Each end of a rubber-covered drive casing needs a support inside it, so that a steel ferrule can be squeezed on from outside. Two go in each machine, 600 a year.

Take the cut end of the casing as zero. The casing has a 15 mm bore with a polyamide liner, and is squeezed over its last 32. Beyond the cut, the ferrule has a 20 mm seat 7 long, then a shoulder that narrows to 18. A 12 mm core turns inside at up to 1400 rpm, and about 3 litres of water a minute flow round it at up to 8 bar. That water must not reach the casing's cut end, where steel braid is exposed.

At one end a turning steel sleeve, 17 mm across, can come back and rest on the part; water must still pass. At the other end the next part starts at 11.

Because a steel sleeve may run against it in water, I turn this from phosphor bronze.

The tail is 33 long, 1 more than the squeeze, so the liner is backed throughout. Four grooves leave ribs about 2 wide and 15.5 across, that bite into the liner, and a 14.4 point leads the tail in. The bore is 13.2, which leaves 24 mm² round the core. Three litres a minute then flow at only about 2 m/s. The wall under the grooves is still 0.9.

A head 19.9 across and 7 long fills the ferrule's seat and stops on its shoulder. Its groove holds a 17 × 2 O-ring squeezed by a quarter, which keeps water from the cut braid.

In front stands a 16 mm crown, 2 high, reaching to 9. It is the thrust face for the sleeve. Two crossed slots, 4 wide, let water through while the sleeve rests on it.

CAD program (CadQuery, mm):

```python
"""Casing stem."""

import cadquery as cq

CASING_BORE = 15
SWAGE_L = 32
STEM_L, STEM_BORE, STEM_RIB_D, STEM_POINT_D = SWAGE_L + 1, 13.2, 15.5, 14.4  # 24 mm2 of water way round the core
STEM_GROOVES, STEM_GROOVE_W, STEM_PITCH = 4, 5.5, 7.5
STEM_HEAD_D = 19.9
STEM_HEAD_L = 7
STEM_ORING, STEM_ORING_Z, STEM_ORING_W = (17, 2), 3.7, 2.7  # bore and cord, squeezed by a quarter
CROWN_D, CROWN_H, CROWN_SLOT = 16, 2, 4
STEM_END = STEM_HEAD_L + CROWN_H


def band(d_in, d_out, z, width):
    """A plain ring or a groove."""
    return cq.Workplane("XY", origin=(0, 0, z)).circle(d_out / 2).circle(d_in / 2).extrude(width)


STEM_OUTSIDE = [
    (STEM_POINT_D / 2, -STEM_L),
    (STEM_RIB_D / 2, 1.5 - STEM_L),
    (STEM_RIB_D / 2, 0),
    (STEM_HEAD_D / 2 - 0.3, 0),
    (STEM_HEAD_D / 2, 0.3),
    (STEM_HEAD_D / 2, STEM_HEAD_L - 0.4),
    (STEM_HEAD_D / 2 - 0.4, STEM_HEAD_L),
    (CROWN_D / 2, STEM_HEAD_L),
    (CROWN_D / 2, STEM_END),
]
STEM_INSIDE = [(STEM_BORE / 2 + 0.3, -STEM_L), (STEM_BORE / 2, 0.3 - STEM_L), (STEM_BORE / 2, STEM_END)]
STEM_GRIP_GROOVES = [(CASING_BORE, STEM_RIB_D, -STEM_PITCH * k, STEM_GROOVE_W) for k in range(STEM_GROOVES, 0, -1)]
STEM_ORING_GROOVE = (STEM_ORING[0], STEM_HEAD_D, STEM_ORING_Z - STEM_ORING_W / 2, STEM_ORING_W)


def make_casing_stem():
    """One in each end of the casing. The swage squeezes the liner on its ribs, and its O-ring seals in the ferrule, so that the cut braid stays dry.
    At one end its crown is the thrust face for the turning steel sleeve, and the crown's slots pass the water."""
    stem = (
        cq.Workplane("XZ")
        .polyline([*STEM_OUTSIDE, *STEM_INSIDE[::-1]])
        .close()
        .revolve(360, (0, 0), (0, 1))
    )
    for groove in (*STEM_GRIP_GROOVES, STEM_ORING_GROOVE):
        stem = stem.cut(band(*groove))
    slot = cq.Workplane("XY", origin=(0, 0, STEM_HEAD_L)).box(
        STEM_HEAD_D, CROWN_SLOT, CROWN_H, centered=(True, True, False)
    )
    return stem.cut(slot).cut(slot.rotate((0, 0, 0), (0, 0, 1), 90))


result = make_casing_stem()
```
